To report the stroke of a gas-driven metering pump, something must ride on the gas side of its film and carry a magnet, for a million strokes. Distances run backward along the axis from the flat film, and the travel is 2.7 mm back and 2.6 mm forward: a dry 6 mm bush lies at 5.5 to 9.5 mm and closes off a gas space behind it, and the chamber's roof, dished 3.2 mm deep, has a recess 32.6 mm wide with its floor at 4.7 mm as the rear stop. Two 8 mm springs, 10.7 mm either side of the axis, press forward with 2.5 N at most through 8.5 mm holes in that floor; the magnet's holder has a 4 mm long M3 stud and meets the bush as the front stop, resist may press the film back with 0.3 MPa, and 800 are needed a year.

The two stops fix the lengths. A 2 mm plate reaches the recess floor after 4.7 - 2 = 2.7 mm. The stem ends at 12.1 mm, so the magnet's holder meets the bush after 12.1 - 9.5 = 2.6 mm.

I turn plate and stem in one piece from stainless steel 303, which keeps them square to each other and needs no coating in the gas. Flats and spring seats are then milled.

- **Plate:** at 32 mm diameter it has 0.3 mm round it in the recess. Its face is hollowed by up to 0.5 mm to continue the roof's curve, so the film finds a step of only about 0.1 mm at the rear stop. The outer rim rides on the film.
- **Spring seats:** they are 0.5 mm deep and leave at least 1.0 mm of metal. Over the 8.5 mm holes, 0.3 MPa bends this with about 1.24 x 0.3 x (4.25/1.0)² = 7 MPa.
- **Stem:** it has 0.02 mm of play a side. Two flats, 5.5 mm apart, let gas pass the bush.

The model, in build123d:

```python
"""Follower. Its hollow face completes the roof. Its rim rides on the ring of the diaphragm that lands last, so its travel measures the whole stroke
to 0.1 ml of each end. It seats the bias springs and carries the magnet; two flats let gas pass the bush"""

import math
from typing import NamedTuple
from build123d import *

PITCH = {1.6: 0.35, 2: 0.4, 3: 0.5, 4: 0.7, 5: 0.8, 8: 1}
DRILL_POINT = 140
CHAMBER_R, CHAMBER_DEPTH, FLOOR_R, LIP_RUN = 33.5, 3.2, 6, 8
FILL = 2.7
PUSH = 2.6
PLATE_D, PLATE_T, STEM_D, STEM_FLATS = 32, 2, 6, 5.5
STEM_PLAY, STEM_CHAMFER = 0.02, 0.3
BUSH_Z = 5.5
BUSH_LENGTH = 4
BUSH_END = BUSH_Z + BUSH_LENGTH
STEM_END, FLATS_Z = BUSH_END + PUSH, PLATE_T + 0.3
SMALL_STUD = 4  # the magnet carrier's M3 stud
BIAS_X = 10.7
BIAS_POCKET, BIAS_Z = 8.5, 1.5
BIAS_SPRINGS = [(-BIAS_X, 0), (BIAS_X, 0)]
UP = (0, 0, 1)
DOWN = (0, 0, -1)
REAR = (1, 0, 0)
ON_BASE = (Align.CENTER, Align.CENTER, Align.MIN)


def place(at, way, across=None):
    """The place of a piece whose z points along way, and its x along across."""
    return Location(Plane(origin=at, x_dir=across or (UP if abs(way[0]) > 0.5 else REAR), z_dir=way))


def half_section(*corners):
    """The sketch of a turned shape, as (radius, z) corners."""
    with BuildSketch(Plane.XZ) as sketch:
        Polygon(*corners, align=None)
    return sketch.sketch


def block(xs, ys, zs, mode=Mode.ADD):
    """A box between two values on each axis."""
    with Locations((sum(xs) / 2, sum(ys) / 2, sum(zs) / 2)):
        Box(*(abs(b - a) for a, b in (xs, ys, zs)), mode=mode)


def drill(points, way, d, depth):
    with Locations(*(place(at, way) for at in points)):
        Cylinder(d / 2, depth, align=ON_BASE, mode=Mode.SUBTRACT)


class Drilling(NamedTuple):
    """A row of a hole table: drilled d to depth, then tapped, reamed or counterbored to size over length, and countersunk to mouth."""
    name: str
    points: list
    way: tuple
    d: float
    depth: float
    through: bool = False
    then: str = ""
    size: float = 0
    length: float = 0
    mouth: float = 0
    point: float = DRILL_POINT


def tapped(name, points, way, size, length, depth=0, through=False, **more):
    """A blind thread's core runs three pitches further, if no depth is given."""
    return Drilling(name, points, way, size - PITCH[size], depth or length + (0 if through else 3 * PITCH[size]),
                    through, "tap", size, length, **more)


def cut_holes(table):
    for row in table:
        r, wide = row.d / 2, (row.size or row.d) / 2
        tip = 0 if row.through else r / math.tan(math.radians(row.point / 2))
        mouth = [(row.mouth / 2, 0), (wide, row.mouth / 2 - wide)] if row.mouth else [(wide, 0)]
        wall = [(wide, row.length), (r, row.length), (r, row.depth)] if 0 < row.length < row.depth else [(wide, row.depth)]
        with BuildPart(mode=Mode.PRIVATE) as hole:
            revolve(half_section((0, 0), *mouth, *wall, (0, row.depth + tip)), Axis.Z)
        with Locations(*(place(at, row.way) for at in row.points)):
            add(hole.part, mode=Mode.SUBTRACT)


def chamber_wall(way=1):
    """Lip and bowl as two tangent arcs, from the clamp line to the flat middle: of the roof, or with way -1 of the floor."""
    depth = way * CHAMBER_DEPTH
    with BuildLine() as line:
        lip = TangentArc((CHAMBER_R, 0), (CHAMBER_R - LIP_RUN, depth * LIP_RUN / (CHAMBER_R - FLOOR_R)), tangent=(-1, 0))
        TangentArc(lip @ 1, (FLOOR_R, depth), tangent=lip % 1)
    return line.wire()


def chamber_half(z, way=1):
    """The room that the diaphragm sweeps on one side of the level z."""
    wall = chamber_wall(way)
    with BuildPart() as part:
        with BuildSketch(Plane.XZ.shift_origin((0, 0, z))):
            with BuildLine():
                add(wall)
                Polyline((FLOOR_R, way * CHAMBER_DEPTH), (0, way * CHAMBER_DEPTH), (0, 0), (CHAMBER_R, 0))
            make_face()
        revolve(axis=Axis.Z)
    return part.part


def turned_follower():
    stem, plate, roof = STEM_D / 2 - STEM_PLAY, PLATE_D / 2, chamber_half(-FILL)
    with BuildPart() as part:
        with BuildSketch(Plane.XZ) as section:
            Polygon((0, 0), (plate, 0), (plate, PLATE_T - STEM_CHAMFER), (plate - STEM_CHAMFER, PLATE_T), (stem, PLATE_T),
                    (stem, STEM_END - STEM_CHAMFER), (stem - STEM_CHAMFER, STEM_END), (0, STEM_END), align=None)
            fillet(section.vertices().sort_by_distance((plate, 0, 0))[0], STEM_CHAMFER)
        revolve(axis=Axis.Z)
        add(roof, mode=Mode.SUBTRACT)
    return part.part


FOLLOWER_THREAD = tapped("carrier's stud", [(0, 0, STEM_END)], DOWN, 3, SMALL_STUD + 1)

with BuildPart() as part:
    add(turned_follower())
    cut_holes([FOLLOWER_THREAD])
    drill([(x, y, BIAS_Z) for x, y in BIAS_SPRINGS], UP, BIAS_POCKET, PLATE_T)
    for side in (-1, 1):
        block((-STEM_D, STEM_D), (side * STEM_FLATS / 2, side * STEM_D), (FLATS_Z, STEM_END), Mode.SUBTRACT)

result = part.part
```
